- Guides the cord that bends a robot finger's outer joint, where it leaves the motor housing.
- Turns on a fixed steel pin 1.5 mm in diameter, across the finger.
- Two strands of 1.6 mm aramid braid lie side by side on its back, with up to 66 N in each at stall.
- Room, from the pin's axis: 2.9 mm backward to the motor's case, with the cord in between, and 1.7 mm to the slot's floor. The slot is 4.8 mm wide.
- The cord moves about 12 mm to and fro at each grip, several hundred times a day, without oil.
- 1,600 a year.

A cord dragged over a bare 1.5 mm pin would chafe. A roller moves with it, and acetal runs dry on steel without hurting the braid.

The room behind the pin settles the diameter. Of the 2.9 mm to the motor's case the braid takes 1.6, so the radius can be 1.3 mm at most. I use all of it, since a larger radius bends the fibres less: 2.6 mm outside. That leaves 0.4 mm to the slot's floor.

The bore is 1.6 mm, 0.1 over the pin, and the wall 0.5 mm. The length of 4.4 mm carries both strands, 3.2 mm together, and turns freely in the 4.8 mm slot. There are no flanges.

It is a plain sleeve, turned and parted from rod, then tumbled so that no burr reaches the braid.

CAD program (OpenSCAD, mm):

```openscad
// Cord roller.

$fn = 96;

ROLLER_PIN_D = 1.5;
ROLLER_D = 2.6;
ROLLER_L = 4.4;
ROLLER_BORE = ROLLER_PIN_D + 0.1;

eps = 0.01;

difference() {
    cylinder(d = ROLLER_D, h = ROLLER_L, center = true);
    cylinder(d = ROLLER_BORE, h = ROLLER_L + 2 * eps, center = true);
}
```
